Two paired angular contact bearings, 65 x 85 x 10, carry the turning column of a lifting robot. Their outer rings stand in a carriage hub and have to be held down from above.

Measured from the upper bearing's top face:

- The hub's top face, 102 mm across, lies 2.8 mm lower, with four M3 threads on a 93.5 mm circle.
- The two bearings together may be up to 0.5 mm short, and must still be clamped.
- Only the outer ring may be touched. The 70 mm column turns inside.
- The lift can load the joint with 480 N upward.
- At the top of its travel the assembly enters a recess that is 104 mm wide between screw washers; its ceiling comes to 4 mm above the datum.

With only 4 mm overhead, screw heads have to be sunk, so this is a flat ring with four countersunk M3 holes. It stands 3 mm above the bearing and has the hub's 102 mm diameter.

The 80 mm bore leaves a narrow lip over the outer ring and 5 mm of air round the column. The screws pull about 5 mm outside that lip, which would dish a plain 3 mm ring. A skirt 2 mm deep therefore drops round the bearing, with a bore of 85.2, and makes the section 5 mm thick where the screws pass.

Below the skirt 0.8 mm stays open to the hub. Bearings 0.5 mm short are still clamped, with 0.3 mm left. At 480 N each screw takes 120 N more, which is little for M3. It is turned from 6061-T6 tube, and the holes are drilled afterwards.

The model, in build123d:

```python
"""Bearing clamp. It bears on the outer ring alone; a skirt round that ring keeps it from dishing."""

import math
from build123d import *

CLEAR = {2: 2.4, 2.5: 2.9, 3: 3.4, 4: 4.5, 5: 5.5, 6: 6.6, 8: 9}
BEARINGS = {"607": (7, 19, 6), "608": (8, 22, 7), "7000": (10, 26, 8), "71801": (12, 21, 5), "6806": (30, 42, 7), "6808": (40, 52, 7), "71813": (65, 85, 10),
            "9008": (90, 106, 8)}
HUB_D = 102
CLAMP_PCD = 93.5
CLAMP_T = 3
CLAMP_SKIRT = 2
CARRIAGE_BORE = 80
DOWN = (0, 0, -1)


def polar(r, angle):
    return r * math.cos(math.radians(angle)), r * math.sin(math.radians(angle))


def ring(pcd, count, start=0, centre=(0, 0)):
    """The points of a bolt circle."""
    return [(centre[0] + x, centre[1] + y) for x, y in (polar(pcd / 2, start + k * 360 / count) for k in range(count))]


def profile(*corners):
    """Half the section of a turned piece, from (diameter, z) corners."""
    with BuildSketch(Plane.XZ) as section:
        Polygon(*[(d / 2, z) for d, z in corners], align=None)
    return section.sketch


def drill(points, z, d, depth, way=DOWN):
    add([Solid.make_cylinder(d / 2, depth, Plane(origin=(x, y, z), z_dir=way)) for x, y in points], mode=Mode.SUBTRACT)


def countersink(points, z, m, depth, way=DOWN):
    """For ISO 10642 heads."""
    drill(points, z, CLEAR[m], depth, way)
    add([Solid.make_cone(1.12 * m, m / 2, 0.62 * m, Plane(origin=(x, y, z), z_dir=way)) for x, y in points], mode=Mode.SUBTRACT)


CLAMP_SCREWS = ring(CLAMP_PCD, 4)

skirt = BEARINGS["71813"][1] + 0.2
with BuildPart() as clamp:
    revolve(profile((skirt, -CLAMP_SKIRT), (HUB_D, -CLAMP_SKIRT), (HUB_D, CLAMP_T), (CARRIAGE_BORE, CLAMP_T), (CARRIAGE_BORE, 0), (skirt, 0)), Axis.Z)
    countersink(CLAMP_SCREWS, CLAMP_T, 3, CLAMP_T + CLAMP_SKIRT)

result = clamp.part
```
